Background: the pink nose tip of a small toy mouse, in a contrasting colour to the grey head. It is small enough to be swallowed, so it must not come off.

Requirements, in millimetres from the floor of its seat in the head:
- The seat is an ellipse 8.6 wide and 5.4 high.
- A hole of 2.56 runs from its centre through the wall; the wall's inner face is 1.8 behind the seat, with free room behind that.
- It may stand out up to 4 from the seat, with no edge to grip.
- It withstands a pull of 90 N.
- 100,000 are needed a year.

Glue would be slow and hard to inspect on a part this small, so I fix it by its own plastic. A 2.4 mm peg passes through the hole and is heat staked behind the wall into a head 3.8 mm across and 0.8 mm high.

At 90 N the peg sees 20 MPa (90 N over 4.5 mm²), and the head shears at 15 MPa around the peg (90 / (π × 2.4 × 0.8)). ABS holds both, with a pull test to confirm the stake.

The visible part is an elliptical dome of 8.4 × 5.2 mm, which leaves 0.1 mm all round in the seat. It rises 2.9 mm and rounds off toward the tip, so fingers slide off. Moulding in pink ABS saves painting. The flat back is the natural parting line, with the dome in one half and the peg in the other.

The model, in CadQuery:

```python
"""Nose. Its back lies on z = 0."""

import cadquery as cq

NOSE = (8.4, 5.2)
NOSE_SEAT = 2.0
NOSE_TIP = -0.9
NOSE_PAD = 3.8
NOSE_PEG = 2.4
STAKE_RIM, STAKE_HEIGHT = 0.7, 0.8


def nose_outline(z, size):
    return (
        cq.Workplane("XY", origin=(0, 0, z))
        .ellipse(size * NOSE[0] / 2, size * NOSE[1] / 2)
        .val()
    )


height, grip = NOSE_SEAT - NOSE_TIP, NOSE_PAD - NOSE_SEAT
head_r = NOSE_PEG / 2 + STAKE_RIM

outlines = [
    nose_outline(z * height, size)
    for z, size in ((0, 1), (0.4, 0.985), (0.65, 0.88), (0.84, 0.66), (0.95, 0.4), (1, 0.12))
]
nose = cq.Workplane(obj=cq.Solid.makeLoft(outlines))
peg = cq.Workplane("XY").circle(NOSE_PEG / 2).extrude(-grip, taper=0.5)
head = cq.Workplane("XY").workplane(offset=-grip).circle(head_r).extrude(-STAKE_HEIGHT)

result = nose.union(peg).union(head)
```
